- Front half of the antenna that a baby slaps on a toy robot's head; a rear half meets it at y = 0 and is screwed on from behind. The three thread-forming screws, 2.6 × 12, sit in wells of the rear half, whose 2 mm floors end at y = 0 in the cap and at y = 1.2 on the back of the rack's web. Datum: stem axis x = y = 0, front toward −y, z up from the table.
- The stem slides 10.5 mm down through a 32.5 mm hole in the roof, whose top is at z = 73.5, and through a guide at z = 60, which must also stop it from being pulled out.
- A brow stands 32.5 mm in front of the axis. A half-inch rod must pass between cap and housing, also when pressed.
- An acetal rack hangs from the stem. Its tongue is 14 wide and 6 thick, with a 2.4 web and a 6 mm hole at z = 68. It must not rock.
- Carries a round badge label, 16 across.
- Bears 90 N in any direction, 0.34 N m of twist, and falls.
- Top no higher than z = 145.

A baby needs a broad target, so the cap is 63 wide and 33 high with round ends and edges of 4.5. Its underside is at z = 97.5: pressed by 10.5, it still leaves 13.5 mm over the roof. The front, 19 from the seam, leaves 13.5 to the brow. Not all of that is free: the pressed stem has 0.25 of play in the roof and as much at the rack's guided foot, 42 lower, so the cap can lean 0.5 toward the brow. The 13 left passes the 12.7 rod with 0.3 to spare; a cap 0.5 larger all round would leave 12.5, which is 0.2 short. The rear half's designer is asked for the same cap, 63 by 33 with its back 19 from the seam, so that the halves meet flush and the lip fits.

Split down the middle, the antenna can be hollow and close round the rack. This half is moulded in ABS with 2.2 walls, and everything draws toward the seam. The stem is 32 across. Half a flange, 36.5 across at its foot, catches under the guide when the antenna is pulled.

A boss passes through the hole in the rack's web and takes a screw. Crossed ribs, 10 mm long, bear on the web round it, so the rack can't rock. Two more screw bosses sit in the cap's ends. A lip, 0.95 thick and 1.5 high, locates the rear half. The badge lies in a seat 0.5 deep, which hides its edge from fingernails.

The part in FreeCAD (millimetres):

```python
"""Antenna front. The stem's axis stands at x = 28 here, not at x = 0; y and z are the brief's."""

import FreeCAD as App
import Part
from FreeCAD import Vector
import math

WALL = 2
CAP_WALL = 2.2
RIB = 1.3
DRAFT = 1
CORE_DRAFT = 0.6
PLAY = 0.25
FIT = 0.1
LIP, LIP_H = 0.95, 1.5
LEAD_IN, RAMP = 0.3, 0.8  # at the pilot holes; on the flange's upper edge
PILOT_D = 2.1
BOSS_D = 5.8
GEAR_W = 6
STEM_X, STEM_D = 28, 32
CAP_W, CAP_H, CAP_DEPTH, CAP_R, CAP_Z = 63, 33, 38, 4.5, 114
BADGE_D, BADGE_X, BADGE_Z, BADGE_DEPTH = 16, 47, 115, 0.5
STEM_BLEND = 0.8
STEM_END_Z = 58
FLANGE_D = 36.5
GUIDE_Z = 60
TONGUE_W, TONGUE_Z, TONGUE_SHOULDER_W = 14, 68, 10
CAP_SCREWS = [(STEM_X + side * (CAP_W - CAP_H) / 2, CAP_Z) for side in (-1, 1)]
RACK_WEB = 2.4
FORWARD = Vector(0, -1, 0)


def slope(degrees):
    return math.tan(math.radians(degrees))


def panel(x0, x1, z0, z1, y, depth, taper):
    """A rectangular block from that depth forward, narrowing by the taper."""
    wires = []
    for d in (0, depth):
        i = d * slope(taper)
        corners = [(x0 + i, z0 + i), (x1 - i, z0 + i), (x1 - i, z1 - i), (x0 + i, z1 - i)]
        wires.append(Part.makePolygon([Vector(x, y - d, z) for x, z in corners + corners[:1]]))
    return Part.makeLoft(wires, True, True)


def boss(place, y, depth):
    """A round boss from that depth forward, widening by the core's draft."""
    x, z = place
    r = BOSS_D / 2
    return Part.makeCone(r, r + depth * slope(CORE_DRAFT), depth, Vector(x, y, z), FORWARD)


def pilots(places, y, depth, d=PILOT_D):
    """Drafted pilot holes with a lead-in, from that depth forward."""
    r = d / 2
    holes = []
    for x, z in places:
        lead_in = Part.makeCone(r + LEAD_IN, r, LEAD_IN, Vector(x, y, z), FORWARD)
        core = Part.makeCone(r, r - depth * slope(CORE_DRAFT), depth - LEAD_IN, Vector(x, y - LEAD_IN, z), FORWARD)
        holes.append(lead_in.fuse(core))
    return holes


def cap_outline(grown, y=0):
    r = CAP_H / 2 + grown
    left, right = [x for x, z in CAP_SCREWS]
    a, b = Vector(left, y, CAP_Z - r), Vector(right, y, CAP_Z - r)
    c, d = Vector(right, y, CAP_Z + r), Vector(left, y, CAP_Z + r)
    return Part.Wire([
        Part.LineSegment(a, b).toShape(),
        Part.Arc(b, Vector(right + r, y, CAP_Z), c).toShape(),
        Part.LineSegment(c, d).toShape(),
        Part.Arc(d, Vector(left - r, y, CAP_Z), a).toShape(),
    ])


def antenna_outline(inset):
    """The outline of cap and stem, as high as the lip."""
    cap = Part.Face(cap_outline(-inset)).extrude(Vector(0, LIP_H, 0))
    stem = Part.makeBox(STEM_D - 2 * inset, LIP_H, CAP_Z - GUIDE_Z - WALL,
                        Vector(STEM_X - STEM_D / 2 + inset, 0, GUIDE_Z + WALL))
    return cap.fuse(stem).removeSplitter()


def tongue_slot():
    x = TONGUE_W / 2 + FIT
    return panel(STEM_X - x, STEM_X + x, STEM_END_Z - 1, GUIDE_Z + 1, 0, GEAR_W / 2 + FIT, CORE_DRAFT)


def antenna_half():
    """The hollow cap and stem on one side of the seam, with the stop flange."""
    def body(inset):
        depth = CAP_DEPTH / 2 - inset
        cap = Part.makeLoft([cap_outline(-inset), cap_outline(-inset - depth * slope(DRAFT), -depth)], True, True)
        cap = cap.makeFillet(CAP_R - inset, [e for e in cap.Edges if e.CenterOfMass.y < 0.01 - depth])

        stem = Part.makeCylinder(STEM_D / 2 - inset, CAP_Z - STEM_END_Z, Vector(STEM_X, 0, STEM_END_Z))
        stem = stem.common(panel(0, 2 * STEM_X, STEM_END_Z + inset, CAP_Z, 0, STEM_D, CORE_DRAFT))
        stem = stem.fuse(cap).removeSplitter()
        if not inset:
            tube = min([f for f in stem.Faces if isinstance(f.Surface, Part.Cylinder)],
                       key=lambda f: f.CenterOfMass.z)
            stem = stem.makeFillet(STEM_BLEND, [e for e in tube.Edges if e.CenterOfMass.z > CAP_Z - CAP_H / 2 - 1])
        return stem

    half = Part.makeCylinder(FLANGE_D / 2, GUIDE_Z - STEM_END_Z, Vector(STEM_X, 0, STEM_END_Z))
    half = half.makeChamfer(RAMP, [e for e in half.Edges if e.CenterOfMass.z > GUIDE_Z - 0.01])
    half = half.common(panel(0, 2 * STEM_X, STEM_END_Z, GUIDE_Z, 0, STEM_D, CORE_DRAFT))
    half = half.fuse(body(0)).removeSplitter()
    half = half.cut(body(CAP_WALL))
    return half.cut(tongue_slot()).removeSplitter()


def make_antenna_front():
    depth, tongue = CAP_DEPTH / 2 - CAP_WALL, (STEM_X, TONGUE_Z)
    front = antenna_half()

    lip = antenna_outline(CAP_WALL - LIP).cut(antenna_outline(CAP_WALL))
    lip = lip.cut(Part.makeBox(STEM_D, LIP_H, 2 * (WALL + 1),
                               Vector(STEM_X - STEM_D / 2, 0, GUIDE_Z - WALL - 1)))
    front = front.fuse(lip).removeSplitter()

    for place in CAP_SCREWS:
        front = front.fuse(boss(place, 0, depth + 0.5))
    for hole in pilots(CAP_SCREWS, 0, depth - 1):
        front = front.cut(hole)

    front = front.fuse(boss(tongue, RACK_WEB / 2, STEM_D / 2)).removeSplitter()
    # Crossed ribs on that boss hold the rack's web against the rear half's well, so that the rack can't rock in the stem
    for w, h in ((TONGUE_SHOULDER_W, RIB), (RIB, TONGUE_SHOULDER_W)):
        rib = panel(STEM_X - w / 2, STEM_X + w / 2, TONGUE_Z - h / 2, TONGUE_Z + h / 2,
                    -RACK_WEB / 2, STEM_D / 2 - CAP_WALL - RACK_WEB / 4, -CORE_DRAFT)
        front = front.fuse(rib).removeSplitter()
    for hole in pilots([tongue], RACK_WEB / 2, STEM_D / 2 - CAP_WALL):
        front = front.cut(hole)

    badge = Part.makeCylinder(BADGE_D / 2 + PLAY, BADGE_DEPTH,
                              Vector(BADGE_X, BADGE_DEPTH - CAP_DEPTH / 2, BADGE_Z), FORWARD)
    return front.cut(badge).removeSplitter()


result = make_antenna_front()
Part.show(result)
```
